This is the top cross-member at the docking end of a welded cart. Positions are from mid-length of its upper outer edge, plus to the left as seen from outside the docking end.

- Closes a rectangular top ring, 425 mm wide outside. The side members are steel angle, 40 x 40 x 3, with one leg level on top and one hanging down outside.
- Two rails, 40 mm wide, end on its top at 172.5 mm either side.
- A bridge plate is held on top by two M6 bolts, at -141 and +97 mm, 20 mm in from the edge.
- A thin front panel takes one M4 screw at -53 mm, 20 mm down.
- A plate joined below it carries two magnet keepers, 120 mm either side, each pulled outward with up to 500 N. The plate's foot is screwed to the panel.
- Indoors. Two a year.

Since the ring is of 40 x 40 x 3 angle, the same section here gives clean corners: both ends are mitred at 45 degrees, and the level and hanging legs run on round the cart. The level leg carries rails and bridge, and the hanging leg backs the panel and gives the keeper plate an edge to weld to.

Pull from the magnets is the main load. Each 500 N acts 92.5 mm from a corner, so the member bends by 46 N m. At a section modulus of about 1,240 mm3 that is 37 MPa in bending, low for S235. The keepers hang lower and also twist the angle, which is weak that way, so the panel has to help by holding the plate's foot.

The holes are 6.6 mm for the bridge and 4.5 mm for the panel, all through holes for bolts with nuts, since 3 mm is thin for threads and both legs are open behind. It is sawn, drilled, welded and then coated with the cart.

The part in FreeCAD (millimetres):

```python
"""Dock head, drawn upside down: the level leg lies on z = 0 and the hanging leg rises.

The origin is at mid-length of the upper outer edge, and y points into the cart.
"""

import FreeCAD as App
import Part
from FreeCAD import Vector

Y, Z = Vector(0, 1, 0), Vector(0, 0, 1)

BODY_W = 650
STAND_W = 425
DOCK_GAP = 40
ANGLE, ANGLE_T = 40, 3
DOCK_Y = -BODY_W / 2 - DOCK_GAP
BRIDGE_XS = (-125.5, 81.5)
BRIDGE_FOOT = 24.5
BRIDGE_SCREWS = [(x + side * (BRIDGE_FOOT - 9), DOCK_Y - ANGLE / 2) for x, side in zip(BRIDGE_XS, (-1, 1))]
CLEAR = {3: 3.4, 4: 4.5, 5: 5.5, 6: 6.6, 8: 9}


def prism(points, direction):
    return Part.Face(Part.makePolygon(points + points[:1])).extrude(direction)


def angle_bar(w, h, t, length):
    """A length of angle along x, about its middle."""
    section = [(0, 0), (w, 0), (w, t), (t, t), (t, h), (0, h)]
    return prism([Vector(-length / 2, y, z) for y, z in section], Vector(length, 0, 0))


def stand_member(length, wall_holes=(), flange_holes=()):
    """An angle of the top or bottom ring: its flange points along y, its wall along z. Holes: (x, distance from the corner, diameter)."""
    # 45 degree mitres: the outer edge keeps the full length
    plan = [
        Vector(-length / 2, 0, 0),
        Vector(length / 2, 0, 0),
        Vector(length / 2 - ANGLE, ANGLE, 0),
        Vector(-length / 2 + ANGLE, ANGLE, 0),
    ]
    member = angle_bar(ANGLE, ANGLE, ANGLE_T, length).common(prism(plan, Vector(0, 0, ANGLE)))
    for x, z, d in wall_holes:
        member = member.cut(Part.makeCylinder(d / 2, ANGLE_T + 2, Vector(x, -1, z), Y))
    for x, y, d in flange_holes:
        member = member.cut(Part.makeCylinder(d / 2, ANGLE_T + 2, Vector(x, y, -1), Z))
    return member


def make_dock_head():
    return stand_member(STAND_W, [(-STAND_W / 8, ANGLE / 2, CLEAR[4])], [(x, DOCK_Y - y, CLEAR[6]) for x, y in BRIDGE_SCREWS])


result = make_dock_head()
Part.show(result)
```
